Toolroom staff must be able to read the type, charge limits and safety warnings on a gas spring before they open or charge it.

- The spring's body is a blackened steel cylinder 45.2 mm across.
- Mounting rings occupy two grooves in it. The free surface between them runs from 8 to 40.5 mm above the base.
- The body drops into a 46 mm pocket, so there is 0.4 mm of room a side.
- The marking meets drawing oil, wiping and up to 80 °C, and is rubbed each time the spring is lifted out.
- All of the text should be readable from one side, without turning the spring.
- 10,000 springs a year are marked.

The pocket leaves no room for a thick plate or rivet heads. A 0.1 mm adhesive PET film uses a quarter of the 0.4 mm gap, and PET withstands oil and 80 °C.

The label is 28 mm high and sits from 12 to 40 mm above the base, so it stays off both grooves. It wraps 100° of the body, which is π x 45.2 x 100/360 = 39 mm of length. That much can be seen from one side.

Corners lift first when a label is rubbed, so all four are rounded to 2 mm. The outline is cut from film on a steel-rule die, and the label is rolled onto the finished body.

The part in OpenSCAD (millimetres):

```openscad
// Label. z = 0 is its lower edge, 12 mm above the base of the spring.

$fn = 360;

TUBE_D = 45.2;
LABEL_H = 28;
LABEL_R = 2;
LABEL_T = 0.1;
LABEL_ARC = 100;  // degrees round the tube
TUBE_R = TUBE_D / 2;
eps = 0.01;

// Waste outside the rounded corner at the start of the arc, z = 0
module corner_cutter() {
    translate([TUBE_R - 1, 0, 0])
        rotate([90, 0, 90])
            linear_extrude(LABEL_T + 2)
                difference() {
                    translate([-eps, -eps])
                        square(LABEL_R + eps);
                    translate([LABEL_R, LABEL_R])
                        circle(LABEL_R);
                }
}

// Both corners at the start of the arc
module end_cutters() {
    corner_cutter();
    translate([0, 0, LABEL_H])
        mirror([0, 0, 1])
            corner_cutter();
}

difference() {
    rotate_extrude(angle = LABEL_ARC)
        translate([TUBE_R, 0])
            square([LABEL_T, LABEL_H]);

    end_cutters();
    rotate([0, 0, LABEL_ARC])
        mirror([0, 1, 0])
            end_cutters();
}
```
